Background: three blades whirl under a robotic mower at 27 m/s. This part keeps feet and stones away from them and moves up and down with them by 40 mm. We need 20,000 a year.

Datum: the spindle's axis and the blades' underside, x forward, z up.
- Blades: a 180 mm circle, 0.6 mm thick. Their disc reaches z = 10.2 within 70 mm radius; a 24 mm hub rises through the middle.
- Mounting: the flat bottom of a motor carrier, 68 mm across, at z = 16. Three M4 threads on a 38 mm circle at 90° and every 120°; between them stand three screw heads of 7.6 mm.
- Tyres: 190 mm across, on an axle at x = 125 and, by the height of cut, z = 35 to 75. Inner faces at y = ±140, from x = 30 forward.
- Caster: sweeps 53 mm round x = −178.
- Chassis ahead: a round wall at 100 mm radius. Chassis underside, with its hatch and ribs: z = 18.9 at the highest setting, outside 45 mm radius.
- Mower's lower edge: in front 56 mm above the ground and 176 mm from the blades' tips, behind 43 mm and 147 mm. The blades run 20 to 60 mm above the ground.
- Standing grass must reach the blades from the front.
- Wet clippings, sun and knocks from stones.

The shape is a dome with many teeth, all open downward, so a two-part mould makes it in one shot. PA6-GF30 is tough enough for stones and stiff at 3 mm.

Behind and beside the blades the rim lies at 148 mm radius, 58 mm outside the tips. Eighteen teeth, 9° apart, hang from it to 11 mm below the blades. The gaps between them are about 19 mm.

In front, teeth that low would flatten the grass before it is cut. There the dome is cut back to 96.5 mm, inside the chassis wall, and thirteen teeth end at z = 2, just above the blades.

Notches end at y = ±136, 4 mm from the tyres, and a round bay of 58 mm radius clears the caster by 5 mm. At the bay the guard has no teeth and ends 30 mm behind the blades' tips. A low collar centres the guard round the motor carrier. The 26 mm centre hole passes the hub, and three 8.2 mm holes clear the screw heads, so the guard lies flat.

Behind each tyre stand two more teeth, at x = 28 and 43, hung from the dome inside y = ±136 and also down to z = −11. The tyre curves away from the first of the eighteen, and without these two, 27 to 57 mm would stay open at the blades' height, most at the lowest cut. That lets a foot in, and the blades' tips are only about 50 mm further. The two teeth leave 22 mm at most at the blades' height.

In front and at the caster the guard itself stops no foot; only the mower's lower edge does. Elsewhere the teeth rise with the blades: at the highest cut they end 49 mm above the ground, and a foot that slips under them is 58 mm from the tips, or 48 mm just behind the tyres. A foot probe must show all round, at every height of cut, that edge and teeth are enough, before the mould is made.

The model, in FreeCAD:

```python
"""Guard. The spindle's axis is at x = y = 0; the blades' underside is at z = 30 here, so take 30 off for the brief's z."""

import math
import FreeCAD as App
import Part
from FreeCAD import Vector

WALL = 3
CUTTER_X = -125
WHEEL_Y = 140
GUARD_R, GUARD_Z, GUARD_FRONT, GUARD_END = 148, 43, 96.5, 46
GUARD_NOTCH = (27, 4)  # where the notch for each tyre starts, and its gap to the tyre's side
GUARD_TEETH, FIRST_TOOTH, TOOTH_PITCH = 9, 87, 9
TYRE_TEETH = (28, 43)  # x of the teeth that keep feet out behind each tyre
FRONT_TEETH, FRONT_LIP, FRONT_FOOT = 13, 37, 32  # they end above the blades, so the grass comes in upright
CUP_R = 34
CUTTER_PCD = 38
CASTER_X = -303

ORIGIN, UP = Vector(0, 0, 0), Vector(0, 0, 1)


def tan(angle):
    return math.tan(math.radians(angle))


def polygon(points):
    """A closed wire through the points."""
    return Part.makePolygon(points + points[:1])


def peg(d, z0, z1, x=0):
    """A round hole, d across; its seam faces -x, clear of the part."""
    return Part.makeCylinder(d / 2, z1 - z0, Vector(x, 0, z0)).rotated(Vector(x, 0, 0), UP, 180)


def box(x0, x1, y0, y1, z0, z1):
    return Part.makeBox(x1 - x0, y1 - y0, z1 - z0, Vector(x0, y0, z0))


def turned(profile):
    """A polygon of (radius, z) revolved about the spindle's axis."""
    face = Part.Face(polygon([Vector(r, 0, z) for r, z in profile]))
    return face.revolve(ORIGIN, UP, 360)


def around(shape, angles):
    return [shape.rotated(ORIGIN, UP, a) for a in angles]


def guard_profile(lift):
    """The dome's face from the axis out, lift above its underside."""
    return [(0, GUARD_Z + lift), (100, GUARD_Z + lift), (GUARD_R - 4, GUARD_Z - 12 + lift)]


def guard_tooth(radius, *sections):
    """Each section is its height, how far its inner and outer faces lie within the radius, and its half width."""
    wires = [
        polygon([
            Vector(radius - depth, -w, z),
            Vector(radius - edge, -w, z),
            Vector(radius - edge, w, z),
            Vector(radius - depth, w, z),
        ])
        for z, depth, edge, w in sections
    ]
    return Part.makeLoft(wires, True, True)


def polar_holes(radius, start):
    """Three holes through all on the motor's pitch circle."""
    hole = Part.makeCylinder(radius, 200, Vector(CUTTER_PCD / 2, 0, -100))
    return around(hole, [start + 120 * i for i in range(3)])


low = GUARD_Z - 14
tail = CASTER_X - CUTTER_X

guard = turned([
    *guard_profile(WALL),
    (GUARD_R - 2.8, GUARD_Z - 9),
    (GUARD_R - 2.6, GUARD_Z - 7),
    (GUARD_R - 0.2, GUARD_Z - 7),
    (GUARD_R, low + 2),
    (GUARD_R, low),
    (GUARD_R - 3.8, low),
    *guard_profile(0)[::-1],
])
guard = guard.cut(box(GUARD_END, 170, -170, 170, 0, 80).cut(peg(2 * GUARD_FRONT, -1, 81)))
guard = guard.cut(peg(116, 0, 80, tail))
for s in (1, -1):
    y0, y1 = sorted((s * (WHEEL_Y - GUARD_NOTCH[1]), s * 170))
    guard = guard.cut(box(GUARD_NOTCH[0], 60, y0, y1, 0, 80))

# the front lip, its ends drafted by 2 degrees
lip = turned([
    (GUARD_FRONT - 2.8, GUARD_Z),
    (GUARD_FRONT - 2.6, FRONT_LIP),
    (GUARD_FRONT - 0.2, FRONT_LIP),
    (GUARD_FRONT, GUARD_Z),
]).rotated(ORIGIN, UP, 180)
lip_block = Part.Face(polygon([
    Vector(GUARD_END, -120, GUARD_Z),
    Vector(120, -120, GUARD_Z),
    Vector(120, -120, 20),
    Vector(GUARD_END + (GUARD_Z - 20) * tan(2), -120, 20),
])).extrude(Vector(0, 240, 0))
parts = [lip.common(lip_block)]

front_tooth = guard_tooth(GUARD_FRONT - 0.3, (GUARD_Z + 0.5, 5, 0, 2.2), (FRONT_FOOT, 3.5, 0.4, 1.8))
parts += around(front_tooth, [TOOTH_PITCH * (i - (FRONT_TEETH - 1) / 2) for i in range(FRONT_TEETH)])

tooth = guard_tooth(GUARD_R - 0.3, (low + 5.5, 12, 0, 2.2), (low - 10, 7, 0.4, 1.7))
parts += around(tooth, [side * (FIRST_TOOTH + TOOTH_PITCH * i) for i in range(GUARD_TEETH) for side in (1, -1)])

tyre_tooth = guard_tooth(WHEEL_Y - GUARD_NOTCH[1] - 0.3, (low + 10, 12, 0, 2.2), (low - 10, 7, 0.4, 1.7))
under_dome = turned([(0, 0), *guard_profile(1), (GUARD_R - 4, 0)])  # ends these teeth within the dome's wall
for x in TYRE_TEETH:
    for turned_tooth in around(tyre_tooth, (90, -90)):
        parts.append(turned_tooth.translated(Vector(x, 0, 0)).common(under_dome))

parts.append(turned([
    (CUP_R + 0.15, GUARD_Z + 1),
    (CUP_R + 2.2, GUARD_Z + 1),
    (CUP_R + 2, GUARD_Z + 6),
    (CUP_R + 0.35, GUARD_Z + 6),
]))
guard = guard.multiFuse(parts).removeSplitter()

holes = [Part.makeCylinder(13, 200, Vector(0, 0, -100))]
holes += polar_holes(2.25, 90)
holes += polar_holes(4.1, 30)  # the heads of the motor's own screws stand in these
for hole in holes:
    guard = guard.cut(hole)

result = guard
Part.show(result)
```
